- Seals the top or bottom edge of a removable wall panel in an air shower, so that air doesn't leak round it.
- The panel is 926 wide, of 1.2 mm sheet. The seal's middle line runs 28 inside its edge.
- Two tall panels in each shower also carry two of these seals each part-way up, 62 apart, which close on the flange of a deck between two air spaces.
- It closes on a flat steel flange 8.8 behind the panel's sheet. At the tightest place the flange ends 8 from the seal's middle line.
- Upright seals, 12 wide, run 28 inside the panel's side edges and meet this one at both corners.
- Screws hold the panel up to 450 apart, so the seal must push softly.
- Air pressure: up to 500 Pa.
- -5 to 45 °C, wiped with 70% isopropanol; most panels come off for filter changes.
- 2,880 pieces a year.

The seal has to fill 8.8 mm without bending a thin panel between screws 450 apart. A solid strip would push too hard, so I use a hollow D-section with a 1 mm wall.

It is 11 high when free. The gap squeezes it by 2.2, or 20%, which leaves something in hand where the panel bows. The upper corners are rounded by 4.8, and the flat back takes the adhesive that keeps the seal on the panel when that comes off.

At 12 wide it reaches 6 from its middle line, inside the flange's 8.

The length is 882, which takes it to the outer sides of the upright seals. Those butt against its flank, so both kinds are cut square and no corner piece is needed. But the flank's rounded top leaves a notch of up to 5 mm² at each butt joint, and air would leak through it past the upright seal's end. So once the seals are stuck on, each notch is filled, flush with their tops, with a dab of soft MS polymer sealant of a grade that bonds to EPDM; ordinary silicone hardly does. It cures before the panel is closed, so that it doesn't stick to the flange.

EPDM stands isopropanol and stays elastic in the cold. The section is constant, so it is extruded and cut.

CAD program (FreeCAD, mm):

```python
"""Panel cross seal."""

import math

import FreeCAD as App
import Part
from FreeCAD import Vector

DEPTH = 2000
FRAME_D = 70
SEAL_WALL = 1
BAY_Y = (DEPTH / 2 - FRAME_D) / 2
SEAM_GAP = 2
PANEL_W = 2 * (BAY_Y - SEAM_GAP)
PANEL_SEAL, PANEL_SEAL_IN = (12, 11), 28


def length_of(section, length):
    """A section, drawn in y and z, that runs along x."""
    return section.translated(Vector(-length / 2, 0, 0)).extrude(Vector(length, 0, 0))


def seal_section(width, height, radius, inset):
    """The seal's outline with its top corners rounded, moved in by inset."""
    y = width / 2 - inset
    bottom, top = inset, height - inset
    r = radius - inset
    k = r * (1 - math.sqrt(0.5))

    right_low, left_low = Vector(0, y, bottom), Vector(0, -y, bottom)
    right_side, right_top = Vector(0, y, top - r), Vector(0, y - r, top)
    left_side, left_top = Vector(0, -y, top - r), Vector(0, -y + r, top)
    edges = [
        Part.LineSegment(left_low, right_low).toShape(),
        Part.LineSegment(right_low, right_side).toShape(),
        Part.Arc(right_side, Vector(0, y - k, top - k), right_top).toShape(),
        Part.LineSegment(right_top, left_top).toShape(),
        Part.Arc(left_top, Vector(0, -y + k, top - k), left_side).toShape(),
        Part.LineSegment(left_side, left_low).toShape(),
    ]
    return Part.Face(Part.Wire(edges))


size = PANEL_SEAL
# The upright seals butt against its flank; the notch at each joint is filled with sealant on the panel
length = PANEL_W - 2 * PANEL_SEAL_IN + PANEL_SEAL[0]

width, height = size
outer = length_of(seal_section(width, height, 0.4 * width, 0), length)
inner = length_of(seal_section(width, height, 0.4 * width, SEAL_WALL), length)

result = outer.cut(inner)
Part.show(result)
```
